The head of a small football robot needs a side plate on each side, ten a year in all. It guards the camera when the robot falls on its face. Datum: the tilt axis, x forward, z up.

- The plate lies on a printed head frame, 25.5 mm from the middle.
- Four 2.2 mm tapping screws go into that frame at (-29, 58.5), (0, 58.5), (-31, 27) and (-34, 9).
- A bar-shaped camera passes out through the plate. Its section is 24 × 29 mm with corners of 6 mm, centred at (-5, 40). The lens looks forward from x = 7.
- A cover plate on top of the head ends at z = 65.
- The plate should also hide the frame's sun visor, which reaches back to x = -57.
- Load: 60 N on the top edge, in the plane of the plate.
- Nothing may reach further than 75 mm from the tilt axis.

The plate has to meet the floor before the camera does. Its front edge therefore bulges to x = 21 mm, 14 mm ahead of the lens, and its top reaches z = 70, 5 mm above the cover plate. Behind, it runs out to x = -67 and hides the visor.

I choose 4 mm acetal, which is tough enough for repeated knocks. The outline is flat, so it is laser cut, and the same piece serves either side.

The camera's window has 0.2 mm of play all round and so also locates the camera.

The four screws carry 60 / 4 = 15 N each directly. The moment about their centre adds up to 24 N. Under 40 N on a 2.2 mm screw in 4 mm of plastic is a bearing pressure of about 4.5 MPa.

Thirteen 4 mm holes are scattered over the rear and front.

CAD program (build123d, mm):

```python
"""Cheek, drawn flat from the tilt axis: x is forward, y is the brief's z (up), and z runs through the thickness."""

from build123d import *

Z = Vector(0, 0, 1)
PLASTIC = 4
TAPPING_CLEAR = 2.5
CHEEK_TOP = (-13, 70)
CAMERA = (24, 94, 29)
CAMERA_AT = (-5, 40)
CAMERA_R = 6
CHEEK_SCREWS, NAPE_SCREWS = [(-29, 58.5), (0, 58.5)], [(-31, 27), (-34, 9)]
CHEEK_HOLES = [(-39, 16), (-40, 25), (-37, 41), (-33, 34), (-31, 19), (-26, 10), (-28, 42), (-28, 50), (-22, 24), (-23, 32), (-18, 15), (-18, 3), (13, 20)]


def discs(points, d):
    with BuildSketch() as sketch:
        with Locations(*points):
            Circle(d / 2)
    return sketch.sketch


def pierce(*cuts):
    """Takes these out of the open sketch."""
    for cut in cuts:
        add(cut, mode=Mode.SUBTRACT)


with BuildPart() as cheek:
    with BuildSketch():
        with BuildLine():
            ThreePointArc((-9, -3), (-32, -0.5), (-51, 8))
            ThreePointArc((-51, 8), (-60, 16), (-67, 28))
            Line((-67, 28), (-53, 31))
            ThreePointArc((-53, 31), (-56, 38), (-57, 45))
            Line((-57, 45), (-40, 49))
            ThreePointArc((-40, 49), (-41.5, 54), (-41, 59))
            ThreePointArc((-41, 59), CHEEK_TOP, (14, 56))
            ThreePointArc((14, 56), (21, 37), (18, 18))
            ThreePointArc((18, 18), (7, 3), (-9, -3))
        make_face()
        with Locations(CAMERA_AT):
            RectangleRounded(CAMERA[0] + 0.4, CAMERA[2] + 0.4, CAMERA_R, mode=Mode.SUBTRACT)
        pierce(discs(CHEEK_HOLES, 4), discs(CHEEK_SCREWS + NAPE_SCREWS, TAPPING_CLEAR))
    extrude(amount=PLASTIC, dir=Z)

result = cheek.part
```
